- Upper half of a drone's slide-out battery. It closes over two soft cells for good and gives the owner something to pull on.
- Datum: middle of the pack's front end, at the seam; back and up.
- Lower half: 74 x 34 mm outline, corners R2, with a tongue 0.5 high from 0.67 to 1.3 inside the edge. Its latch is pressed upward by the thumb, 4.5 behind the pack.
- Bay: roof 9.05 up, guides 17.15 to each side.
- Cells with end foam: 30 wide, 10.3 to 72.7 back, top 6.8 up; 1 mm of foam above.
- Circuit board: 29 wide, 1.8 thick, front face 7.35 back, top 7.6 up. Its socket, 11.6 wide, reaches the front end and 5.3 up. Cell tabs 6 wide at ±8, the upper cell's 2.75 up.
- Pull: up to 10 N.
- 100,000 a year, 0 to 40 °C, no welding.

Soft cells need a closed, stiff cover, and the bay leaves little height. The lid is an ABS moulding 8.9 mm high, with 1.3 mm sides and a 1.1 mm top, which leaves 0.15 mm under the bay's roof and the full 1 mm for the foam.

With welding ruled out, the seam is a lap for solvent cement, which ABS takes well. A rebate fits over the lower half's tongue with 0.05 mm between them.

A bulkhead behind the circuit board and two ribs in front hold it with about 0.1 mm of play. The bulkhead also gives the cells a whole face to rest on, notched only for their tabs. The front wall is cut out for the socket.

To pull the pack, a 20 mm wide lip stands out 4.5 mm over the latch, so finger and thumb release and draw it in one pinch. Its hook is 2.5 mm high and 1.4 mm thick; 10 N at the tip gives 4 MPa.

The model, in CadQuery:

```python
"""Battery lid. The datum, the middle of the pack's front end at the seam, lies at (0, -7.5, 25); y runs back, z up."""

import math
import cadquery as cq

WALL = 1.2
DRAFT = 1.0
RIB_DRAFT = 0.6
GAP = 0.2  # at seams, and round pieces that lie inside others
PACK_X = 17
PACK_Y0 = -7.5
PACK_Y1 = 66.5
PACK_SPLIT = 25
PACK_Z1 = 33.9
LID_T = 1.1
PACK_SIDE = 1.3
CELL = (30, 58, 8.1)
CELL_Z = 15.6
GRIP_Y = 71
PLUG_W = 11.6
USB_C = (8.94, 7.35, 3.26)
CHARGER_X, CHARGER_Y, CHARGER_T, CELL_LEAD_X, CELL_TAB_W, TONGUE, TONGUE_H = 14.5, PACK_Y0 + USB_C[1], 1.8, 8, 6, 0.62, 0.5


def slope(degrees):
    return math.tan(math.radians(degrees))


def rect(x0, x1, y0, y1, r=0):
    return x0, x1, y0, y1, r


def tiers(outline, *levels):
    """A solid through levels (z, inset)."""
    x0, x1, y0, y1, r = outline
    sections = []
    for z, by in levels:
        section = cq.Sketch().rect(x1 - x0 - 2 * by, y1 - y0 - 2 * by)
        if r:
            section = section.vertices().fillet(r - by).reset()
        sections.append(section.moved(cq.Location(((x0 + x1) / 2, (y0 + y1) / 2, z))))
    return cq.Workplane("XY").placeSketch(*sections).loft(ruled=True)


def drafted(outline, z0, z1, draft=DRAFT):
    """An extrusion that has the outline at z0 and narrows toward z1."""
    return tiers(outline, (z0, 0), (z1, abs(z1 - z0) * slope(draft)))


def rib(outline, tip, root):
    """A rib that has the outline at its tip and widens toward its root."""
    return drafted(outline, tip, root, -RIB_DRAFT)


def pair(solid):
    """The solid and its mirror image on the craft's other side."""
    return solid.union(solid.mirror("YZ"))


def pack_outline(by=0):
    """The pack's outline, that much further in."""
    return rect(-PACK_X + by, PACK_X - by, PACK_Y0 + by, PACK_Y1 - by, 2 - by)


root = PACK_Z1 - LID_T + 0.1
inside = PACK_X - PACK_SIDE - GAP
back = CHARGER_Y + CHARGER_T + 0.12

lid = tiers(
    pack_outline(),
    (PACK_SPLIT, 0),
    (PACK_Z1 - 0.5, (PACK_Z1 - PACK_SPLIT) * slope(RIB_DRAFT)),
    (PACK_Z1, 0.6),
).cut(drafted(pack_outline(PACK_SIDE), PACK_SPLIT, PACK_Z1 - LID_T, RIB_DRAFT))

# A bulkhead, notched for the cells' tabs, backs the board and takes the cells' whole end face; two ribs stand before the board
tip = PACK_SPLIT + TONGUE_H + 0.1
tabs = CELL_Z + 1.5 * CELL[2] + 0.7
lid = (
    lid.union(rib(rect(-inside - 0.6, inside + 0.6, back, back + 1.05), tip, root))
    .union(pair(rib(rect(CHARGER_X - 2.5, inside + 0.6, CHARGER_Y - WALL, CHARGER_Y - 0.12), tip, root)))
    .cut(pair(drafted(
        rect(CELL_LEAD_X - CELL_TAB_W / 2 - GAP, CELL_LEAD_X + CELL_TAB_W / 2 + GAP, back - 1, back + 2),
        tabs, PACK_SPLIT, -DRAFT,
    )))
)

# A tongue on the case laps into a rebate in the lid, with 0.05 between them for the cement
lid = lid.cut(drafted(pack_outline(TONGUE), PACK_SPLIT, PACK_SPLIT + TONGUE_H + 0.05, 0))

# The notch for the blade socket
lid = lid.cut(drafted(
    rect(-PLUG_W / 2 - GAP, PLUG_W / 2 + GAP, PACK_Y0 - 1, PACK_Y0 + 2),
    PACK_SPLIT + 5.4, PACK_SPLIT - TONGUE_H - 0.1, -3,
))

# A hooked lip for the finger, over the latch: one pinch frees the pack and draws it out
ledge = PACK_SPLIT + 1.8
lid = (
    lid.union(drafted(rect(-10, 10, PACK_Y1 - 0.5, GRIP_Y, 0.4), PACK_SPLIT, ledge, 0))
    .union(drafted(rect(-9.9, 9.9, GRIP_Y - 1.5, GRIP_Y - 0.1, 0.4), ledge - 0.1, ledge + 2.5, 3))
)

result = lid
```
